- Job: push the two levers of hand snips apart when the hand relaxes.
- It sits round the handles' pivot, the datum, on a spacer 12 mm across and 8 mm long. The walls on either side are 8.6 mm apart.
- It bears on two round lever ends, 5.5 mm in radius, centred 29.2 mm from the pivot. Each stands 22° from the centre line when shut and 42° when open.
- Turning moment: some push left when fully open, and well over 240 N mm near the shut end, where the blades drag.
- The hand works 130 mm from the pivot and should feel no more than 15 N from the spring.
- It is worked on every squeeze, in damp and oil.
- 200,000 a year.

The space round the pivot suits a torsion spring with two straight legs. I coil it from 1.8 mm spring steel wire, stress-relieve it and blacken it.

Shut, the coil has a mean radius of 7.2 mm, so its 12.6 mm bore clears the spacer even when wound tight. Some 3.5 turns at 1.83 mm pitch stand 8.3 mm high and fit between the walls. Each leg is 28 mm long and reaches about 2 mm past its contact with the lever end.

The rate is about 10.5 N mm per degree. With the legs formed 20° wider than the open position, the spring gives 210 N mm open and, 40° later, 630 N mm shut. At the hand that is 630 / 130 = 4.8 N. Bending stress when shut is about 1,200 MPa, curvature included, which is why it needs spring wire.

The part in CadQuery (millimetres):

```python
"""Opening spring. As it sits, wound up by the shut handles."""

import math
import cadquery as cq


def tan(degrees):
    return math.tan(math.radians(degrees))


PIVOT_X = 21.5
TANG_PIN = (48.5, 11)
HANDLE_ARM = math.hypot(TANG_PIN[0] - PIVOT_X, TANG_PIN[1])
HANDLE_ANGLE = math.degrees(math.asin(TANG_PIN[1] / HANDLE_ARM))
FORGE_DRAFT = 6
EYE_R = 6
PARTING_Z = 1.3
WIRE = 1.8
COIL_R = 7.2
COIL_PITCH = 1.83
COIL_TURNS = 3.5
LEG_L = 28
LEG_SEAT_R = EYE_R - (PARTING_Z + COIL_TURNS * COIL_PITCH / 2) * tan(FORGE_DRAFT)  # radius of the round lever end where the leg lies; the forged end tapers
LEG_ANGLE = math.degrees(math.asin((COIL_R + LEG_SEAT_R + WIRE / 2) / HANDLE_ARM)) - HANDLE_ANGLE
COIL_ANGLE = 360 * COIL_TURNS + 2 * LEG_ANGLE
COIL_H = COIL_PITCH * COIL_ANGLE / 360

coil = cq.Wire.makeHelix(COIL_PITCH, COIL_H, COIL_R, center=cq.Vector(0, 0, -COIL_H / 2)).rotate(
    cq.Vector(0, 0, 0), cq.Vector(0, 0, 1), 90 - LEG_ANGLE
)
spring = (
    cq.Workplane(cq.Plane(origin=coil.positionAt(0), normal=coil.tangentAt(0)))
    .circle(WIRE / 2)
    .sweep(coil, isFrenet=True)
)
for end in spring.faces("%PLANE").vals():
    way = end.normalAt()
    leg = cq.Solid.extrudeLinear(end, cq.Vector(way.x, way.y, 0).normalized() * LEG_L)
    spring = spring.union(cq.Workplane(obj=leg))

result = spring
```
